- This is the underside of a hexacopter's hub. It clamps six arm roots from below and carries the slung load.
- From the hub centre: arms 27 mm wide every 60°, starting 28 mm out and held as far as 125 mm out.
- M4 screws at 116, 88 (6 mm to the tail side), 62 and 40 mm along each arm, and at (0, ±40), with +y to the tail.
- M3 screws 107 mm out on the four diagonal arms, 7.5 mm either side of the axis.
- Four M3 screw heads, about 8 mm above this plate on a 30.5 mm square, must be turned by a 2 mm hexagon key with the plate on.
- A spacer between the plates fills the middle to 54 mm out between the arms, with a 6.5 mm hole round each of those four screw heads.
- Load: 8 kg on 25 mm straps, at up to 2.4 times its weight. Each arm's inner end presses down with 200 N.
- 500 a year, outdoors, low price.

The plate only has to cover the arm roots and hold the straps, so it is a bare star, 252 mm across its points and 4 mm thick. It is routed from phenolic laminate, which suits the price and needs no tooling. That sheet must not be flown; a plate for flight is cut to the same outline from carbon and epoxy.

The straps can only pass between the arms. Six slots of 26 × 3 mm lie there, 62 mm from the centre, clear of the spacer and, with their rounded edges, 5 mm from the nearest arm. A strap goes up through a slot and back round the plate's edge. That edge is rounded at 20 mm in the valley, which leaves about 25 mm of sheet outside each slot to carry the pull. At 2.4 times its weight the load is 8 × 9.81 × 2.4 = 188 N, shared by the slots in use. Square edges on the slots and valleys, where the straps bend over them, can saw through a loaded strap and drop the 8 kg. So the slots and the whole outline are rounded to 1 mm on both faces, on the plate for flight too. The points reach 126 mm from the centre, so that the flat inside the rounding holds the arms as far as 125 mm.

Four 4.5 mm holes let the key through to the screws above. The arm screws have 4.5 mm clear holes and the M3 screws 3.4 mm.

The part in build123d (millimetres):

```python
"""Lower hub plate."""

import math
from build123d import *

ROTORS = 6
ARM_STEP = 360 / ROTORS
HAND = (1, 1, -1, -1, -1, 1)  # the side of the aircraft that each arm is on
PLATE_T = 4
M3_CLEAR = 3.4
M4_CLEAR = 4.5
ROUTER_R = 1.2  # for corners without a radius of their own; this plate has none
ROOT_SCREWS = [(116, 0), (88, 6), (62, 0), (40, 0)]  # along, across; the arm is drilled for either side, so one fits all six places
ROOT_POST_R, ROOT_POST_GAP = 107, 15
LOBE_R, LOBE_W, VALLEY_R = 126, 28, 86  # the flat inside the rounded edge holds the arms to 125
KEY_HOLE = 4.5  # a hexagon key reaches the stack screws from below
SPIDER_SCREW_Y = 40
STACK = 30.5  # controller stack, 30.5 x 30.5 M3
PAYLOAD_SLOT_R, PAYLOAD_SLOT = 62, (26, 3)  # for the payload's straps
STRAP_EDGE_R = 1  # a square edge can saw through a loaded strap


def turned(x, y, angle):
    c, s = math.cos(math.radians(angle)), math.sin(math.radians(angle))
    return x * c - y * s, x * s + y * c


def quartered(x, y):
    return [(x, y), (-x, y), (-x, -y), (x, -y)]


def outline(points, radius=ROUTER_R):
    """A polygon with round corners; a point's third number is its own radius."""
    if sum(a[0] * b[1] - b[0] * a[1] for a, b in zip(points, [*points[1:], points[0]])) < 0:
        points = points[::-1]
    radii = [p[2] if len(p) > 2 else radius for p in points]
    with BuildSketch() as sketch:
        Polygon(*[p[:2] for p in points], align=None)
        for r in sorted(set(radii) - {0}):
            fillet([sketch.vertices().sort_by_distance((*p[:2], 0))[0] for p, own in zip(points, radii) if own == r], r)
    return sketch.sketch


ROOT_HOLES = [turned(r, HAND[k] * across, k * ARM_STEP) for k in range(ROTORS) for r, across in ROOT_SCREWS]
SPIDER_HOLES = [(0, end * SPIDER_SCREW_Y) for end in (1, -1)]
NUT_HOLES = ROOT_HOLES + SPIDER_HOLES
ROOT_POSTS = [turned(ROOT_POST_R, side * ROOT_POST_GAP / 2, k * ARM_STEP) for k in (1, 2, 4, 5) for side in (1, -1)]
STACK_HOLES = quartered(STACK / 2, STACK / 2)
STAR = [(*turned(x, y, k * ARM_STEP), r) for k in range(ROTORS)
        for x, y, r in ((LOBE_R, -LOBE_W / 2, 4), (LOBE_R, LOBE_W / 2, 4), (*turned(VALLEY_R, 0, ARM_STEP / 2), 20))]

with BuildPart() as plate:
    with BuildSketch():
        add(outline(STAR))
        with PolarLocations(PAYLOAD_SLOT_R, ROTORS, ARM_STEP / 2):
            SlotOverall(*PAYLOAD_SLOT, rotation=90, mode=Mode.SUBTRACT)
    extrude(amount=PLATE_T)
    levels = plate.edges().group_by(Axis.Z)
    fillet([*levels[0], *levels[-1]], STRAP_EDGE_R)  # slots and outline, on both faces; the holes come later and stay square
    with Locations(*NUT_HOLES):
        Hole(M4_CLEAR / 2)
    with Locations(*ROOT_POSTS):
        Hole(M3_CLEAR / 2)
    with Locations(*STACK_HOLES):
        Hole(KEY_HOLE / 2)

result = plate.part
```
